- Shaft of a miniature stepper and, in one piece, the screw that drives a lens's nut.
- Datum: the centre of a hard 1.0 mm ball glued in its free end, which runs in a cone. Lengths go toward the motor.
- The bearing's face lies at -0.06 mm; the screw must stay clear of it.
- Nut: M1.6 x 0.3, right hand, screw class 6g, working from 0.4 to 12.5 mm.
- The screw is fed, free end first, through a 2.1 mm hole.
- Magnet: 0.8 mm bore, glued on between 14.14 and 17.24 mm, and must butt on a shoulder. Its front recess is 2.0 mm across.
- Rear bearing: 0.8 mm bore, 17.34 to 18.09 mm.
- A leaf spring presses on the end at 18.20 mm with 0.8 N.
- Torque 0.42 mN·m, 3,000 rpm. The thread must run true to the ball.
- The shop can't roll threads. 2,000,000 a year.

Everything here hangs on one centre. The blank is turned from 304 stainless bar on sliding-head lathes, with its thin journal and a 60° centre hole, 1.06 mm wide. Cold forming is out: from 1.55 to 0.77 mm the journal loses 1 - (0.77 / 1.55)² = 75% of its section, too much for 304. The thread is cut while the screw runs on that hole, and the ball is later glued into the same hole, so thread and pivot run true together.

The thread is 14.1 mm long and 1.55 mm over the crests, with a pitch diameter of 1.36. It starts 0.08 mm past the ball's centre, 0.14 clear of the bearing. Its other end is the magnet's shoulder.

The journal is ground to 0.77 mm, for 0.03 mm of play in the bearing and room for glue in the magnet. A groove 0.4 mm wide and 0.69 in diameter holds more glue. Even there, 0.42 mN·m gives only 16 × 0.42 / (π × 0.69³) = 6.5 MPa.

The end is crowned to 0.6 mm radius, so that the spring touches close to the axis and drags little.

The model, in CadQuery:

```python
"""Lead screw. z runs toward the motor, from the front face of its can; the ball's centre, the brief's datum, lies at z = -13.14."""

from math import ceil, cos, radians, sin, sqrt, tan
import cadquery as cq

CUP_L = 2.55
CAN_L = 2 * CUP_L
BRACKET_T = 0.6
SPAN = 13.0  # between the arms of the motor's bracket; the free end's bearing sits in the far one
TIP_ARM_Y = -BRACKET_T - SPAN
TIP_FLANGE_T = 0.4
PIVOT_SEAT_D, PIVOT_GUIDE = 1.1, 0.1  # a 90 degree cone behind a short bore, which keeps the ball in under a knock
LEAD_IN = 0.1
BEARING_BORE = 0.8
TONGUE_BEND_AT = 0.85
TONGUE_ANGLE = 3
LEAD = 0.3
CREST_D, THREAD_DEPTH, THREAD_ROOT_W = 1.55, 0.18, 0.05  # pitch diameter 1.36, in the middle of the class; cut and tumbled, not rolled
THREAD_CHAMFER = 0.2
JOURNAL_D = BEARING_BORE - 0.03
BALL_D, CENTRE_D = 1.0, 1.06  # the pivot is a hard ball in the 60 degree centre hole from which the thread is made, so that the two run true
END_R = 0.6
MAGNET_L = 4.3
RECESS_DEPTH = 0.6
GLUE_GROOVE_W, GLUE_GROOVE_D = 0.4, 0.69
MAGNET_Z = CUP_L - MAGNET_L / 2
RECESS_Z = MAGNET_Z + RECESS_DEPTH
SEAT_Z = TIP_ARM_Y + TIP_FLANGE_T
BALL_Z = SEAT_Z - PIVOT_GUIDE - PIVOT_SEAT_D / 2 + BALL_D / sqrt(2)
CENTRE_Z = BALL_Z + BALL_D / 2 / sin(radians(30))
THREAD_Z0, THREAD_Z1 = CENTRE_Z - CENTRE_D / 2 / tan(radians(30)), RECESS_Z
SHAFT_END_Z = CAN_L - TONGUE_BEND_AT * tan(radians(TONGUE_ANGLE)) - END_R * (1 / cos(radians(TONGUE_ANGLE)) - 1)

crest, root, journal = CREST_D / 2, CREST_D / 2 - THREAD_DEPTH, JOURNAL_D / 2
crown = END_R - sqrt(END_R**2 - journal**2)
flank = (THREAD_DEPTH + 0.02) * tan(radians(30)) + THREAD_ROOT_W / 2
profile = [(root, THREAD_ROOT_W / 2), (root, -THREAD_ROOT_W / 2), (crest + 0.02, -flank), (crest + 0.02, flank)]
helices = [cq.Wire.makeHelix(LEAD, LEAD, r, center=cq.Vector(0, 0, z)).Edges()[0] for r, z in profile]
sides = [cq.Face.makeRuledSurface(helices[i - 1], helices[i]) for i in range(len(helices))]
ends = [
    cq.Face.makeFromWires(cq.Wire.makePolygon([cq.Vector(r, 0, z + dz) for r, z in profile], close=True))
    for dz in (0, LEAD)
]
groove = cq.Solid.makeSolid(cq.Shell.makeShell(sides + ends))  # one turn
thread = cq.Workplane().newObject(
    [groove.moved(cq.Location((0, 0, THREAD_Z0 + k * LEAD))) for k in range(-1, ceil((THREAD_Z1 - THREAD_Z0) / LEAD) + 1)]
)
glue_groove = (  # holds the magnet's glue
    cq.Workplane("XY", origin=(0, 0, CUP_L))
    .circle(journal + LEAD_IN)
    .circle(GLUE_GROOVE_D / 2)
    .extrude(GLUE_GROOVE_W / 2, both=True)
)
screw = (
    cq.Workplane("XZ")
    .polyline([(0, CENTRE_Z), (CENTRE_D / 2, THREAD_Z0), (crest - THREAD_CHAMFER, THREAD_Z0), (crest, THREAD_Z0 + THREAD_CHAMFER),
               (crest, THREAD_Z1 - THREAD_CHAMFER), (crest - THREAD_CHAMFER, THREAD_Z1), (journal, THREAD_Z1), (journal, SHAFT_END_Z - crown)])
    .radiusArc((0, SHAFT_END_Z), -END_R)
    .close()
    .revolve(360, (0, 0), (0, 1))
    .cut(glue_groove)
    .cut(thread, tol=1e-5)
)

result = screw
```
